- Carries entry drag from an inflatable heat shield to the capsule's nose: 5 kN each, 32 in the shield and 32 a year.
- Datum: the anchor pin's centre; x outward, z aft. The pin is 10 mm in diameter, in a clevis with a 46 mm gap.
- First ring: centre at x 167, z 238, section radius 190 mm. More rings follow every 383 mm along a line that climbs 20° aft. The strap lies on their forward side.
- Partner: a webbing eye round the fifth ring, 50 mm wide. Measured along that line from the first ring's centre, its inner end stops at 1019 mm, and its tail runs on inward to 852 mm for sewing.
- A heat-resistant blanket covers everything.
- The strap is folded for launch.

5 kN has to pass three rings and reach a pin without any hard part under the blanket. PBO fabric webbing, 38 × 1.5 mm, carries it at 88 MPa and folds flat. In the 46 mm clevis it has 4 mm free on each side.

The strap butts against the partner's inner end at 1019 mm, so the main run stays one layer thick. The partner's tail lies under the last 167 mm, which gives 167 × 38 mm of sewn lap and 0.8 MPa of shear.

It follows the rings' forward side, bends by 4.6° over the first ring and runs straight for 224 mm to the pin. There it turns through 195° with a 5 mm inner radius, closes over 36 mm and is sewn to itself along 60 mm. The two legs of the eye share the pull, 2.5 kN each. Both sewn laps are to be pulled to failure on samples.

The part in build123d (millimetres):

```python
"""Fore strap. It is drawn from its outer end, not from the pin: x runs inward along the rings, y forward from the face that lies on them, z across the webbing.

NOSE_PIN and TORI are given as radius from the capsule's axis and height aft of its nose.
"""

import math
from build123d import *

def sin(a):
    return math.sin(math.radians(a))


def cos(a):
    return math.cos(math.radians(a))


def tan(a):
    return math.tan(math.radians(a))


CONE = 20  # slope of the 70 degree cone
NOSE_R = 1700
CLOTH_T, FELT_T, BARRIER_T = 2, 4, 1  # two plies of silicon carbide, a carbon and an aerogel felt, PTFE laminate
BLANKET_T = CLOTH_T + 2 * FELT_T + BARRIER_T
TORUS_R = 190
SHOULDER_R = 90
FIRST_TORUS = 815
WEB_T = 1.5
FORE_W = 38
FORE_SPLICE = (130, 170)
EYE_TURN, EYE_LAP = 15, 60
PIN_D = 10
NOSE_PIN = (648, 165)
TORUS_PITCH = 2 * (TORUS_R + WEB_T)
SKIN = TORUS_R + WEB_T + BLANKET_T  # from the tori's centre line to the hot face
NOSE_EDGE = (NOSE_R * sin(CONE), NOSE_R * (1 - cos(CONE)))
FIRST_TORUS_Z = NOSE_EDGE[1] + (FIRST_TORUS + SKIN * sin(CONE) - NOSE_EDGE[0]) * tan(CONE) + SKIN * cos(CONE)
SHOULDER_SPAN = TORUS_R + WEB_T + SHOULDER_R
SHOULDER_LEAN = math.degrees(math.asin((TORUS_R - SHOULDER_R) / SHOULDER_SPAN))
SHOULDER_RUN = SHOULDER_SPAN * cos(SHOULDER_LEAN)


def polar(r, a, z):
    return Vector(r * cos(a), r * sin(a), z)


def on_cone(along, aft=0):
    """Radius and height of a point along the tori's centre line from the first torus, and aft of that line."""
    return FIRST_TORUS + along * cos(CONE) - aft * sin(CONE), FIRST_TORUS_Z + along * sin(CONE) + aft * cos(CONE)


TORI = [(*on_cone(k * TORUS_PITCH), TORUS_R) for k in range(6)]
TORI += [(*on_cone(5 * TORUS_PITCH + SHOULDER_RUN, SHOULDER_R - TORUS_R), SHOULDER_R)]


def strip_side(path, t, lift):
    """One side of a bent strip that starts along x: a number is a straight, a pair a bend's angle and inner radius."""
    at, heading, edges = Vector(0, lift), 0, []
    for step in path:
        if isinstance(step, tuple):
            angle, r = step
            r += t - lift if angle > 0 else lift
            centre = at + polar(r, heading + math.copysign(90, angle), 0)
            mid, end = (centre + (at - centre).rotate(Axis.Z, angle * k) for k in (0.5, 1))
            edges.append(Edge.make_three_point_arc(at, mid, end))
            heading += angle
        else:
            end = at + polar(step, heading, 0)
            edges.append(Edge.make_line(at, end))
        at = end
    return edges


def strip(path, t):
    under, over = (Wire(strip_side(path, t, lift)) for lift in (0, t))
    if under.is_closed:
        return Face(under, [over])
    return Face(Wire([*under.edges(), *over.edges(), *(Edge.make_line(under @ k, over @ k) for k in (0, 1))]))


EYE_DROP = PIN_D / 2 * (1 + cos(EYE_TURN)) - (10 + WEB_T) * (1 - cos(EYE_TURN)) - 0.1
FORE_SPAN = math.dist(NOSE_PIN, TORI[0][:2])
FORE_LEAN = math.degrees(math.asin((TORUS_R - PIN_D / 2) / FORE_SPAN))
FORE_KINK = CONE + FORE_LEAN - math.degrees(math.atan2(TORI[0][1] - NOSE_PIN[1], TORI[0][0] - NOSE_PIN[0]))
FORE_STRAP = [3 * TORUS_PITCH - FORE_SPLICE[0], (-FORE_KINK, TORUS_R), FORE_SPAN * cos(FORE_LEAN), (-180 - EYE_TURN, PIN_D / 2), EYE_DROP / sin(EYE_TURN), (EYE_TURN, 10), EYE_LAP]
path = FORE_STRAP
t = WEB_T
width = FORE_W

with BuildPart() as part:
    extrude(strip(path, t), width / 2, dir=(0, 0, 1), both=True)

result = part.part
```
